- Upper half of the bracket that hangs a tilting camera head under a quadcopter's nose. The whole camera group weighs 11 g.
- Datum: centre of the tilt axis; +x left, +y aft, z up.
- Head: 8 mm trunnions, ends at x ±13.9; shoulders at x ±12.0. It tilts from level to 90° down, and sweeps back to y 11.2.
- Left: a drive hub, 5 mm across with flats 3.8 mm apart facing fore and aft, x 14.3 to 17.3. It must not turn under 25 mN·m.
- Right: a 1 mm lead and three 0.5 mm wires leave the trunnion and run aft at x -14.5, z 0.
- Body above: plane z 15.2, fixing points (±8.5, 17.1), locating holes 1.6 mm at (±3.5, 17.1).
- Lower half: meets at z 0, joined at (±15, -7) and (±8.5, 17.1).
- Room: a wall at y 20.9; folded motors from x ±22.7 outward, centred at y 14.
- 100,000 a year, in plain view.

Since the bracket splits at the tilt axis, the finished head can be laid in with its hub and leads in place. Each half then draws straight up and down, as an ABS moulding with 1.1 mm walls.

The cheeks are half discs of 9.6 mm radius with domed caps. They carry half of each 8.2 mm bearing, which leaves 0.1 mm round the trunnions. In the left cheek a 0.6 mm rib has a 3.86 mm slot for the hub's flats. 25 N·mm over a 3.3 mm flat makes about 12 N a side. A 1.7 mm rib at the hub's end would run into the cheek's outer wall and make it 2.3 mm thick, twice the rest, so the left cheek would show a sink mark in plain view. The thin rib stands at x 14.9 to 15.5, clear of that wall. The flats press it with 25 MPa at most, and ABS yields near 40. Its draft makes it 0.8 mm thick at the root, 0.7 of the wall there, so a faint sink may remain on the cheek's top, under the nose. The right dome stays open inside for the bend of the leads.

The rear box is 35.2 x 7.4 mm. Its two pillars take a screw from the body above and one from the lower half, with 2.2 mm left solid between the pilots. They are 3 mm thick and will sink too, but only behind the head and against the wall aft. Two 1.5 mm pins locate it. The cheek screws sink into wells from above.

The part in CadQuery (millimetres):

```python
"""Upper yoke."""

import math
import cadquery as cq


def pairs(*places):
    """Each place and its mirror image."""
    return [(side * x, y) for x, y in places for side in (1, -1)]


WALL, DRAFT, PLAY = 1.0, 1.0, 0.1
BOSS_DRAFT = 0.6
SMALL_PILOT, SMALL_CLEAR, SMALL_WELL, SMALL_BOSS = 1.1, 1.6, 3.2, 3.2
LARGE_PILOT = 1.3
TRAY_Z = 29.8
TILT_Y, TILT_Z = -61.3, 14.6
CHEEK_R, CHEEK_X0, CHEEK_X1, DOME_BASE_R, DOME_CAP_R, DOME_X = 9.6, 12.1, 17.9, 6.7, 3.5, 21.8
YOKE_Y0, YOKE_Y1, YOKE_X, YOKE_ARM_H = -48, -40.6, 17.6, 4.6
YOKE_SCREWS, YOKE_PINS, PIN_D = pairs((8.5, -44.2)), pairs((3.5, -44.2)), 1.5
CAMERA_LEAD_X, CAMERA_LEAD_W = -14.5, 3.6
YOKE_WALL = 1.1
TRUNNION_D = 8
TRUNNION_X = 13.9
HUB_D = 5
HUB_FLATS = 3.8
HUB_X1 = 17.3
CHEEK_SCREWS = pairs((15, -7))


def slope(degrees):
    return math.tan(math.radians(degrees))


def outline(points):
    """The closed outline through the points, each corner after the first rounded by its radius."""
    path = cq.Workplane("XY").moveTo(*points[0])
    for a, b, c in zip(points, points[1:], [*points[2:], points[0]]):
        here = cq.Vector(b[0], b[1])
        if len(b) > 2:
            into = (here - cq.Vector(a[0], a[1])).normalized()
            out = (cq.Vector(c[0], c[1]) - here).normalized()
            back = b[2] * math.tan(into.getAngle(out) / 2)
            start, end = here - into * back, here + out * back
            path = path.lineTo(start.x, start.y).tangentArcPoint((end.x, end.y), relative=False)
        else:
            path = path.lineTo(here.x, here.y)
    return path.close()


def prism(width, length, x, y, height, draft=DRAFT):
    """A rectangular post that stands on z = 0 and narrows upward by its draft."""
    narrowing = 2 * height * slope(draft)
    return (
        cq.Workplane("XY")
        .rect(width, length)
        .workplane(offset=height)
        .rect(width - narrowing, length - narrowing)
        .loft(ruled=True)
        .translate((x, y, 0))
    )


def bosses(places, d, tip_z, root_z):
    """Posts of diameter d at their tips; also wells, from their floors to their mouths."""
    length = root_z - tip_z
    post = cq.Solid.makeCone(d / 2, d / 2 + length * slope(BOSS_DRAFT), length, cq.Vector(0, 0, tip_z))
    return cq.Workplane("XY").pushPoints(places).eachpoint(lambda loc: post.moved(loc))


def holes(places, d, z0, z1):
    """Plain holes, each formed by a pin."""
    return cq.Workplane("XY", origin=(0, 0, z0)).pushPoints(places).circle(d / 2).extrude(z1 - z0)


def yoke_body(by=0):
    """Above the tilt axis: both cheeks, their links and the box that hangs under the nose."""
    x0, x1, box_y = CHEEK_X0 + by, CHEEK_X1 - by, (YOKE_Y0 + YOKE_Y1) / 2 - TILT_Y
    cheek = outline([
        (x0, 0),
        (x0 + 0.3, CHEEK_R - by, 0.4),
        (x1 - 0.2, CHEEK_R - by, max(0.9 - by, 0.3)),
        (x1, DOME_BASE_R - by / 2),
        (DOME_X - 1.2 - by / 2, DOME_BASE_R - 0.9 - by, 3.4 - by),
        (DOME_X - 0.15 - by, DOME_CAP_R - by / 2),
        (DOME_X - by, 0),
    ]).revolve(180, (0, 0, 0), (1, 0, 0))
    link = prism(4.4 - 2 * by, 12 - 2 * by, (CHEEK_X0 + CHEEK_X1) / 2, 10, YOKE_ARM_H - by)

    width, length, radius = 2 * (YOKE_X - by), YOKE_Y1 - YOKE_Y0 - 2 * by, max(1.5 - by, 0.3)
    height = TRAY_Z - TILT_Z - by
    inset = height * slope(DRAFT)
    base = cq.Sketch().rect(width, length).vertices().fillet(radius)
    top = cq.Sketch().rect(width - 2 * inset, length - 2 * inset).vertices().fillet(max(radius - inset, 0.3))
    box = (
        cq.Workplane("XY")
        .placeSketch(base, top.moved(cq.Location(cq.Vector(0, 0, height))))
        .loft(ruled=True)
        .translate((0, box_y, 0))
    )

    half = cheek.union(link)
    return half.union(half.mirror("YZ")).union(box)


YOKE_BOX_SCREWS = [(x, y - TILT_Y) for x, y in YOKE_SCREWS]
YOKE_BOX_PINS = [(x, y - TILT_Y) for x, y in YOKE_PINS]

reach, roof = 20, TRAY_Z - TILT_Z

# holds the hub's flats; clear of the outer wall, which would sink
inner = prism(
    0.6, CHEEK_R + DOME_BASE_R + 0.6, CHEEK_X1 - 2.7, (DOME_BASE_R + 0.6 - CHEEK_R) / 2, reach, -BOSS_DRAFT
)
inner = inner.union(bosses(CHEEK_SCREWS, SMALL_WELL + 1.8, 0, reach))
for x, y in YOKE_BOX_SCREWS:
    inner = inner.union(prism(SMALL_BOSS - 0.2, 9, x, y, reach, -BOSS_DRAFT))
inner = inner.intersect(yoke_body(WALL / 2))

# The bearings of the head's trunnions, and the way out for its leads.
bearing_x, back = TRUNNION_X + 0.2, YOKE_Y1 - TILT_Y
bearings = cq.Workplane("YZ", origin=(-bearing_x, 0, 0)).circle(TRUNNION_D / 2 + PLAY).extrude(2 * bearing_x)
lead = cq.Workplane("XZ", origin=(CAMERA_LEAD_X, back + 1, 0)).circle((CAMERA_LEAD_W - 0.4) / 2).extrude(3)

hub = (
    cq.Workplane("XY")
    .box(HUB_X1 + 0.5 - TRUNNION_X, HUB_FLATS + 0.06, HUB_D + 2 * PLAY, centered=(False, True, True))
    .translate((TRUNNION_X, 0, 0))
)

yoke = (
    yoke_body()
    .cut(yoke_body(YOKE_WALL))
    .union(inner)
    .cut(bearings)
    .cut(lead)
    .cut(hub)
    # Recesses in the cheeks for the screws that close the yoke.
    .cut(bosses(CHEEK_SCREWS, SMALL_WELL, WALL, CHEEK_R + 1))
    .cut(holes(CHEEK_SCREWS, SMALL_CLEAR, 0, WALL))
    .cut(holes(YOKE_BOX_SCREWS, SMALL_PILOT, 0, 7))
    .union(holes(YOKE_BOX_PINS, PIN_D, roof - 0.5, roof + 1))
    .cut(holes(YOKE_BOX_SCREWS, LARGE_PILOT, roof, roof - 6))
)

result = yoke
```
